At the output end of an 86 mm square stepper motor, this part carries the front bearing and bolts the motor to a gearbox with a 60 mm pilot bore and M5 threads on a 69.6 mm square. From that mounting face the 35 × 11 mm bearing starts at 2 mm, the stator stack at 17 mm and the rotor at 19.5 mm; the stack has a 50.16 mm bore, winding ends that stand up to 11.6 mm out of it and up to 39 mm from the axis, and four 4.5 mm holes for long M4 screws at 25 and 38.5 mm from the centre lines (one to a side, right of the middle when the mounting face is seen with that side up), whose heads must stay below the mounting face. The rotor runs with only 0.08 mm of air around it, so the bearing has to be true to the stator's bore; 8 Nm and the motor's 3.8 kg pass through the part, and 3,000 are needed a year.

The 0.08 mm air gap rules the shape. A ring 50.14 mm across and 1.5 mm high enters the stator's own bore, and the bearing seat is turned within 0.012 mm of it. Centring on the stack's outside would add that surface's error to the gap.

At this volume a die-cast A380 body pays, with only the working faces machined. The floor is 3.5 mm thick, and an 80 mm hollow clears the winding ends. The central boss is cored by eight pockets into a seat wall and a centring ring with ribs between. The pockets are 15 mm deep in the casting and end 4 mm above the mounting face. At 10 mm they would stop 9 mm above it and leave a solid ring about 8 mm wide below them, over twice as thick as the floor, where shrinkage pores can form beside the bearing seat. Now at most 5.6 mm is left under them, the 1.6 mm pilot included, and the walls on either side are about 3 mm thick at the pockets' foot. Outer walls draft 1.2°, the hollow 3°.

The flange is 86 mm square and 10 mm thick, with four 6.5 mm holes. Behind it the body's corners are notched, which gives room for screw heads and small washers. The M4 heads sit in pockets 4 mm deep that open to the sides. Paint covers the outside.

The model, in CadQuery:

```python
"""Front cap."""

import math
import cadquery as cq

SLIP = 0.03  # off the shaft of a spigot or a sliding seat
SEAM = 0.3  # broken edge where two housings meet
LEAD_IN = 0.5
CLEAR = {2.5: 2.7, 3: 3.4, 4: 4.5, 5: 5.5, 6: 6.6}
QUARTERS = (0, 90, 180, 270)
FRAME, FLANGE_T, FLANGE_CORNER = 86, 10, 4
MOUNT_SQUARE = 69.6
MOUNT_HOLE_D = 6.5
MOTOR_PILOT_D, MOTOR_PILOT_L = 60, 1.6
CAP_L = 17
NOTCH, NOTCH_ROOT, NOTCH_EDGE = 30, 5.5, 3
TIE_SPOT = (-25, 38.5)
TIE_POCKET_D = 9
TIE_POCKET = 4
COVER_SPOT = (25, 38.5)
OUTSIDE_DRAFT, INSIDE_DRAFT, STOCK, CAST_BLEND = 1.2, 3, 0.5, 0.8
CAP_ROOM_D = 80
CAP_FLOOR = 3.5
MOTOR_BEARING = (15, 35, 11)
CAP_SPIGOT_L, CAP_SPIGOT_PLAY = 1.5, 0.02  # a full ring, which bears on all 48 teeth of the stator
BOSS_POCKETS, BOSS_POCKET_RADIUS, BOSS_POCKET_W, BOSS_POCKET_DEPTH, BOSS_POCKET_ARC = 8, 21.5, 3.6, 15, 29  # down to near the floor, so that no thick ring is left beside the bearing seat
MOTOR_BEARING_FROM, BEARING_RELIEF_D, BEARING_RELIEF, SHAFT_HOLE_D = 2, 29, 1, 17
PILOT_POCKET = (22, 27, 60)  # inner radius, outer radius, arc
LOBE_POCKET_W = 5
CORE_DRAFT = 1
ROTOR_D = 50
AIR_GAP = 0.08  # between the ground rotor and the honed bore: 8 Nm at 6 A
STATOR_BORE = ROTOR_D + 2 * AIR_GAP


def polar(radius, angle):
    return radius * math.cos(math.radians(angle)), radius * math.sin(math.radians(angle))


def turned_by(point, angle):
    c, s = polar(1, angle)
    return point[0] * c - point[1] * s, point[0] * s + point[1] * c


def pinwheel(spot):
    return [turned_by(spot, a) for a in QUARTERS]


def lean(height, angle):
    return height * math.tan(math.radians(angle))


def broken(contour):
    """(diameter, z) corners of a turned contour; a third number chamfers that corner."""
    corners = []
    for k, (d, z, *chamfer) in enumerate(contour):
        if not chamfer:
            corners.append((d, z))
            continue
        for other in (contour[k - 1], contour[(k + 1) % len(contour)]):
            way = cq.Vector((other[0] - d) / 2, other[1] - z, 0).normalized() * chamfer[0]
            corners.append((d + 2 * way.x, z + way.y))
    return corners


def section(*contour):
    """Half section of a round piece, for revolving about z."""
    return cq.Workplane("XZ").polyline([(d / 2, z) for d, z in broken(contour)]).close()


MOUNT_SPOTS = pinwheel((MOUNT_SQUARE / 2, MOUNT_SQUARE / 2))


def frame_outline(inset=0):
    """The motor's square with its four notched corners."""
    half, notch = FRAME / 2 - inset, NOTCH - inset
    points = [turned_by(p, a) for a in QUARTERS for p in ((half, -notch), (half, notch), (notch, notch))]
    reach = notch + 0.1
    return (
        cq.Sketch()
        .polygon(points + points[:1])
        .vertices(cq.selectors.BoxSelector((-reach, -reach, -1), (reach, reach, 1)))
        .fillet(NOTCH_ROOT + inset)
        .reset()
        .vertices(">X or <X or >Y or <Y")
        .fillet(NOTCH_EDGE - inset)
        .reset()
    )


def flange_outline(inset=0):
    side = FRAME - 2 * inset
    return cq.Sketch().rect(side, side).vertices().fillet(FLANGE_CORNER - inset).reset()


def drafted(outline, start, end):
    """The outline drafted from full size at start."""
    small = outline(lean(abs(end - start), OUTSIDE_DRAFT))
    return (
        cq.Workplane(origin=(0, 0, start))
        .placeSketch(outline(), small.moved(cq.Location(cq.Vector(0, 0, end - start))))
        .loft()
    )


def cap_room(mouth, floor):
    """The hollow of an end cap, drafted from its mouth to its floor."""
    return section((0, mouth), (CAP_ROOM_D, mouth), (CAP_ROOM_D - 2 * lean(abs(floor - mouth), INSIDE_DRAFT), floor, CAST_BLEND), (0, floor)).revolve()


def arc_slot(z, width):
    """Outline of a boss pocket at height z."""
    r, arc, w = BOSS_POCKET_RADIUS, BOSS_POCKET_ARC, width / 2
    end, way = polar(r, arc), polar(w, arc + 90)
    return (
        cq.Workplane(origin=(0, 0, z))
        .moveTo(r - w, 0)
        .threePointArc((r, -w), (r + w, 0))
        .threePointArc(polar(r + w, arc / 2), polar(r + w, arc))
        .threePointArc((end[0] + way[0], end[1] + way[1]), polar(r - w, arc))
        .threePointArc(polar(r - w, arc / 2), (r - w, 0))
        .close()
        .val()
    )


def bearing_boss(floor, top):
    """An end cap's boss, which reaches into the stator's bore. Pockets core it out to a seat wall and a spigot ring, tied by ribs."""
    outside = STATOR_BORE + 2 * STOCK
    root = outside + 2 * lean(top - floor, OUTSIDE_DRAFT)
    outlines = [
        arc_slot(top - depth, BOSS_POCKET_W - 2 * (lean(depth, INSIDE_DRAFT) + blend))
        for depth, blend in ((0, 0), (BOSS_POCKET_DEPTH - LEAD_IN, 0), (BOSS_POCKET_DEPTH, LEAD_IN))
    ]
    pocket = cq.Workplane(obj=cq.Solid.makeLoft(outlines, True))
    boss = section((0, floor), (root + 2 * CAST_BLEND, floor), (root, floor + CAST_BLEND), (outside, top), (0, top)).revolve()
    for k in range(BOSS_POCKETS):
        boss = boss.cut(pocket.rotate((0, 0, 0), (0, 0, 1), k * 360 / BOSS_POCKETS))
    return boss


def lobe_pockets(spot, mouth, floor):
    """Cores out the four corner lobes that carry no long screw."""
    reach, angle = math.hypot(*spot), math.degrees(math.atan2(spot[1], spot[0]))
    return (
        cq.Workplane(origin=(0, 0, mouth))
        .polarArray(reach - LOBE_POCKET_W, angle, 360, 4)
        .slot2D(3 * LOBE_POCKET_W, LOBE_POCKET_W)
        .extrude(floor - mouth, taper=2 * CORE_DRAFT)
    )


def open_pocket(spot, d):
    """A screw head's pocket that opens to the motor's side."""
    return cq.Workplane().center(spot[0], spot[1] + d / 2).slot2D(2 * d, d, 90).extrude(TIE_POCKET)


def front_cap_casting():
    top, nose = CAP_L + CAP_SPIGOT_L + STOCK, -MOTOR_PILOT_L - STOCK
    pilot = MOTOR_PILOT_D + 2 * STOCK
    cap = (
        drafted(flange_outline, FLANGE_T, -STOCK)
        .union(drafted(frame_outline, FLANGE_T, CAP_L + STOCK))
        .union(section((0, nose), (pilot, nose), (pilot + STOCK, -STOCK), (0, -STOCK)).revolve())
        .cut(cap_room(CAP_L + STOCK, CAP_FLOOR))
        .cut(lobe_pockets(COVER_SPOT, CAP_L + STOCK, CAP_FLOOR + 1))
        .union(bearing_boss(CAP_FLOOR, top))
    )
    inner, outer, arc = PILOT_POCKET
    pocket = section((2 * inner - STOCK, nose), (2 * outer + STOCK, nose), (2 * outer, 0, LEAD_IN), (2 * inner, 0, LEAD_IN)).revolve(arc)
    for angle in QUARTERS:
        cap = cap.cut(pocket.rotate((0, 0, 0), (0, 0, 1), angle - arc / 2))
    return cap


CAP_SPIGOT_D = STATOR_BORE - CAP_SPIGOT_PLAY
OVER_CORNERS = math.ceil(FRAME * math.sqrt(2))
FRONT_CAP_FACE = [(MOTOR_PILOT_D - SLIP, -MOTOR_PILOT_L, SEAM), (MOTOR_PILOT_D - SLIP, 0), (OVER_CORNERS, 0)]
FRONT_CAP_SEAT = [(MOTOR_BEARING[1], CAP_L + CAP_SPIGOT_L, LEAD_IN), (MOTOR_BEARING[1], MOTOR_BEARING_FROM), (BEARING_RELIEF_D, MOTOR_BEARING_FROM),
                  (BEARING_RELIEF_D, MOTOR_BEARING_FROM - BEARING_RELIEF), (SHAFT_HOLE_D, MOTOR_BEARING_FROM - BEARING_RELIEF), (SHAFT_HOLE_D, -MOTOR_PILOT_L)]

cap = front_cap_casting().intersect(
    section(*FRONT_CAP_FACE, (OVER_CORNERS, CAP_L), (CAP_SPIGOT_D, CAP_L), (CAP_SPIGOT_D, CAP_L + CAP_SPIGOT_L, SEAM), *FRONT_CAP_SEAT).revolve()
)
for angle in QUARTERS:
    cap = cap.cut(open_pocket(TIE_SPOT, TIE_POCKET_D).rotate((0, 0, 0), (0, 0, 1), angle))

result = (
    cap.copyWorkplane(cq.Workplane(origin=(0, 0, CAP_L + CAP_SPIGOT_L)))
    .pushPoints(pinwheel(TIE_SPOT))
    .hole(CLEAR[4])
    .pushPoints(MOUNT_SPOTS)
    .hole(MOUNT_HOLE_D)
)
```
